- Insulating, flame-retardant body for the male half of a 1,000 V outdoor solar connector, -40 to +85 °C. 1,000,000 a year.
- Depths run back from the mating face, in mm.
- Plug: nose 7.9 diameter, 22.7 long; root 9.5 x 4.1, with an O-ring at 2.3 (1.5 cord on 7.5 diameter) that needs about a quarter squeeze.
- Two opposite latch arms, 5 wide, outer faces 7.65 from the axis. Hooks reach 8.35, catch at 7.7 and may bend in 0.6. Pull 50 N; only a fork from the side may free them. Arms must not enter at a quarter turn.
- Contact: 4.0 pin, 5.0 shoulder at 25.3, 6.0 collar to 27.5.
- Steel retainer, 7.7 across: posts stop at 27.3; tabs catch at 38.7, opening past 8.0.
- M14 x 1.5 nut stops at 40.5. Clamp ring, six keys 2.4 x 0.8, seats at 50.5 and presses a 10.5 x 4.5 seal plug.
- Room: 21 diameter.

Flame-retardant PA6, injection moulded, fills the thin bridges that guard the hooks, 0.9 mm at their middle.

The front bore ends 23 mm deep, 0.3 mm beyond the nose. It is drafted, so six rails hold it at 8.1 mm. The 9.7 mm mouth squeezes the O-ring. The front core also forms the latch passages, 5.5 mm wide, so no parting line crosses the sealing face.

Undercut ledges catch each hook by 0.6 mm. Windows at right angles open along the mould's pull and admit the fork. The side channels are at most 4.2 mm wide, so a 5 mm arm cannot enter them.

A 2.1 mm partition with a 4.2 mm hole guides the pin and stops its shoulder. Behind it are a shoulder for the retainer's posts and a groove 0.2 mm deep for its tabs, shallow enough to strip off the core. The threaded boss is 10 mm long, with a seal seat 4 mm deep that squeezes the 4.5 mm plug by 11%, and six keyways.

The model, in CadQuery:

```python
"""Pin housing. z runs from the back of the rear flange to the mating face at 40.5, so a depth d lies at z = 40.5 - d."""

from math import radians, tan
import cadquery as cq

DRAFT, BORE_DRAFT = 1, 0.55
TAPER = tan(radians(BORE_DRAFT))
BLEND, RIM_BLEND, LEAD_IN = 0.3, 0.2, 0.4
BODY_R = 9.4
FLANGE, FACE_FALL = 1.8, 0.17  # a flange's outer face falls toward its rim as draft
SLEEVE_R, CORE_R = 6, 6.6  # PV male: sleeve 12
CHANNEL_X, CHANNEL_FLOOR, RIB_X, FIN = 2, 6.1, 3.4, 1.2
POCKET_Z, POCKET_CORNER = FLANGE + 0.1, 0.7
THREAD_D, PITCH, THREAD_DEPTH, BARE_TURNS = 14, 1.5, 0.92, 4  # ISO M14 x 1.5, 6g
PAD_X, PAD = 1.4, (-5.8, -2.8)  # a flat breaks the thread on each side
BOSS, SEAT_R, SEAT_DEPTH = 10, 5, 4  # threaded boss and the seal's seat in it
KEYS, KEY_W, KEY_H, KEY_PLAY = 6, 2.4, 0.8, 0.2  # they centre the claw ring on the boss and keep it from turning
ENTRY_R, ROOM_R, GUIDE_R = 3.9, 3.85, 3.1  # bores for the cable, the retainer and a contact's collar
CATCH_R, CATCH_RAKE, CATCH_PLAY = 4.1, 12, 0.1  # groove for the retainer's tabs
REAR_FLANGE = [(BODY_R, FLANGE), (BODY_R, FACE_FALL), (THREAD_D / 2 + LEAD_IN, 0), (0, 0)]
PIN_HOLE_R = 2.1
ARM_W = 5  # wider than the channels, so that the halves go together only where they latch
HOOK_Z = 7.7
HOOK_RAKE = 0.15  # hook and ledge are undercut, so that a pull draws them together
BODY, BODY_WAIST = 40.5, [(8.3, 8.5), (7.5, 16), (8.3, 21.3), (BODY_R, 26.6)]
SCOOP, WINDOW, CORING = (POCKET_Z, 26.4), (27.6, 34.4), (35.4, 39)
CORING_X, CORING_FLOOR, CORING_CORNER = 8.2, 3.7, 1.1
HEAD_CHANNEL_X, HEAD_CHANNEL_Z = 2.1, 36.5  # the channel steps out near the face
BRIDGE_X, BRIDGE_W = 8.65, 6.2
MOUTH_R, MOUTH, BORE_R, BORE = 4.85, 5, 4.05, 23  # PV male: mouth 9.7 x 5, bore 8.1 to 23 deep
RAILS, RAIL_W, FLOOR_R = 6, 0.3, 4.02  # rails keep the drafted bore at 8.1, which stops a finger short of the pin
MOUTH_LEAD = 0.5
PASSAGE_X, PASSAGE_W, RELEASE_X = 5.65, ARM_W + 0.5, 5.4  # latch passages
LEDGE_X, LEDGE_Z = 7.75, BODY - HOOK_Z + HOOK_RAKE + 0.2  # the hooks drop in 0.2 before the faces meet
SEAL_Z = SEAT_DEPTH - BOSS
TAIL_Z = 4
END_PLAY = 0.2
CRIMP_R = 2.5
COLLAR, COLLAR_R, RAMP_END = (9, 10), 3, 11.2  # the only face that the retainer can catch
PARTITION_Z = TAIL_Z + RAMP_END + END_PLAY  # the wall in the pin housing that guides the pin and stops its collar
RETAINER_R = 3.45
RETAINER_RING = 2
RETAINER_LEAF = [(0, RETAINER_RING), (0, 2.4), (CRIMP_R - RETAINER_R, 7)]  # closes behind a contact's collar
RETAINER_TAB = [(0, 0), (0, -0.4), (0.42, -4)]  # springs out into the housing's groove
RETAINER_POST = [(0, RETAINER_RING), (0, 7.4)]  # stands on the housing's shoulder
RETAINER_Z = TAIL_Z + COLLAR[0] - END_PLAY - RETAINER_LEAF[-1][1]


def turned(outline):
    """A solid of revolution through (r, z), closed to the axis at both ends."""
    points = [(0, outline[0][1]), *outline, (0, outline[-1][1])]
    return cq.Workplane("XZ").polyline(points).close().revolve(360, (0, 0, 0), (0, 1, 0))


def pockets(x0, x1, z0, z1, floor, corner=POCKET_CORNER):
    """A drafted pocket, sunk along y down to floor, and its mirror images round a housing."""
    top = BODY_R + 0.1
    cut = (
        cq.Workplane("XZ", origin=((x0 + x1) / 2, top, (z0 + z1) / 2))
        .placeSketch(cq.Sketch().rect(x1 - x0, z1 - z0).vertices().fillet(corner))
        .extrude(top - floor, taper=DRAFT)
    )
    if floor > 0:
        cut = cut.faces("<Y").edges().fillet(POCKET_CORNER / 2)
    if x0 > 0:
        cut = cut.mirror("YZ", union=True)
    return cut.mirror("XZ", union=True)


def sink(body, tool):
    """Cut the pockets into the body and blend the rims where they break its surface."""
    old = cq.Compound.makeCompound(body.edges().vals() + tool.edges().vals())

    def on_rim(edge):
        return old.distance(cq.Vertex.makeVertex(*edge.positionAt(0.5).toTuple())) > 1e-3

    return body.cut(tool).edges().filter(on_rim).fillet(RIM_BLEND)


def threaded_boss():  # threaded all along; only the turns that a loose nut leaves bare are drawn
    r = THREAD_D / 2
    root, flank = r - THREAD_DEPTH, PITCH / 10 + (THREAD_DEPTH + 0.1) * tan(radians(30))
    turn = (
        cq.Workplane("XZ")
        .polyline([(root, -PITCH / 10), (r + 0.1, -flank), (r + 0.1, flank), (root, PITCH / 10)])
        .close()
        .sweep(cq.Wire.makeHelix(PITCH, PITCH, r), isFrenet=True)
        .rotate((0, 0, 0), (0, 0, 1), 180)
    )
    boss = turned([(r - 1, -BOSS), (r, 1 - BOSS), (r, 0)])
    for n in range(BARE_TURNS):
        boss = boss.cut(turn.translate((0, 0, -n * PITCH)))
    return boss.cut(pockets(-PAD_X, PAD_X, *PAD, root - 0.1))


def keys(width, inner_r, outer_r):  # they stand on z = 0
    ring = cq.Workplane("XY").circle(outer_r).circle(inner_r).extrude(KEY_H)
    return (
        cq.Workplane("XY")
        .polarArray(SEAT_R, 0, 360, KEYS)
        .rect(SEAT_R, width)
        .extrude(KEY_H)
        .intersect(ring)
    )


def rear_bore(front):  # keyways, seal seat, the retainer's groove and shoulder, and the collar's guide
    catch, shoulder = RETAINER_Z + RETAINER_TAB[-1][1] - CATCH_PLAY, RETAINER_Z + RETAINER_POST[-1][1]
    edge, guide = catch - (CATCH_R - ENTRY_R) * tan(radians(CATCH_RAKE)), TAIL_Z + COLLAR[1] + END_PLAY
    bore = turned([(SEAT_R + BLEND, -BOSS), (SEAT_R, 2 * BLEND - BOSS), (SEAT_R - SEAT_DEPTH * TAPER, SEAL_Z),
                   (ENTRY_R + (edge - SEAL_Z) * TAPER, SEAL_Z), (ENTRY_R, edge), (CATCH_R, catch),
                   (ROOM_R, RETAINER_Z), (ROOM_R - (shoulder - RETAINER_Z) * TAPER, shoulder),
                   (GUIDE_R, shoulder), (GUIDE_R - (guide - shoulder) * TAPER, guide), *front])
    return bore.union(keys(KEY_W + KEY_PLAY, ENTRY_R, THREAD_D / 2).translate((0, 0, -BOSS)))


def pin_bores():  # from the rear, and from the front with the latch passages
    floor, step = BODY - BORE, BODY - MOUTH
    flare = MOUTH / 2 * TAPER
    rear = rear_bore([(COLLAR_R, PARTITION_Z), (PIN_HOLE_R, PARTITION_Z), (PIN_HOLE_R - (floor - PARTITION_Z) * TAPER, floor)])
    front = turned([(FLOOR_R, floor), (FLOOR_R + (step - floor) * TAPER, step), (MOUTH_R - flare, step),
                    (MOUTH_R + flare, BODY - 2 * MOUTH_LEAD), (MOUTH_R + MOUTH_LEAD, BODY)])
    rails = (
        cq.Workplane("XY", origin=(0, 0, floor))
        .polarArray(BORE_R + RAIL_W / 2, 0, 360, RAILS)
        .rect(RAIL_W, RAIL_W)
        .extrude(step - floor)
    )
    passage = LEDGE_X + HOOK_Z * TAPER - PASSAGE_X
    passages = (
        cq.Workplane("XY", origin=(0, 0, BODY))
        .polarArray(PASSAGE_X + passage / 2, 0, 360, 2)
        .rect(passage, PASSAGE_W)
        .extrude(WINDOW[1] - LEAD_IN - BODY, taper=BORE_DRAFT)
    )
    return rear, front.cut(rails).union(passages)


housing = (
    cq.Workplane("XZ")
    .spline([(BODY_R, FLANGE), *BODY_WAIST], tangents=[(-0.17, 1), (0, 1)])
    .polyline([BODY_WAIST[-1], (BODY_R, BODY), (0, BODY), *REAR_FLANGE[:0:-1]])
    .close()
    .revolve(360, (0, 0, 0), (0, 1, 0))
    .edges("%CIRCLE")
    .edges(">>Z[1] or >>Z")
    .fillet(BLEND)
)
for cut in (pockets(RIB_X, BODY_R + 1, *SCOOP, FIN / 2), pockets(RIB_X, BODY_R + 1, *WINDOW, BRIDGE_W / 2),
            pockets(RIB_X, CORING_X, *CORING, CORING_FLOOR, CORING_CORNER)):
    housing = sink(housing, cut)
housing = housing.union(turned([(CORE_R, FLANGE), (SLEEVE_R, SCOOP[1]), (SLEEVE_R, BODY)]))
housing = sink(housing, pockets(-CHANNEL_X, CHANNEL_X, POCKET_Z, BODY + 1, CHANNEL_FLOOR))
housing = housing.cut(pockets(-HEAD_CHANNEL_X, HEAD_CHANNEL_X, HEAD_CHANNEL_Z, BODY + 1, SLEEVE_R))
housing = housing.cut(pockets(RELEASE_X, BRIDGE_X, *WINDOW, 0))  # the release fork's way under the bridges
ledges = (  # ledges for the hooks
    cq.Workplane("XZ")
    .polyline([(LEDGE_X, LEDGE_Z), (BRIDGE_X, LEDGE_Z + HOOK_RAKE), (BRIDGE_X, CORING[0]), (LEDGE_X, CORING[0])])
    .close()
    .extrude(ARM_W / 2, both=True)
    .mirror("YZ", union=True)
)
housing = housing.union(ledges).union(threaded_boss())
for bore in pin_bores():
    housing = housing.cut(bore)

result = housing
```
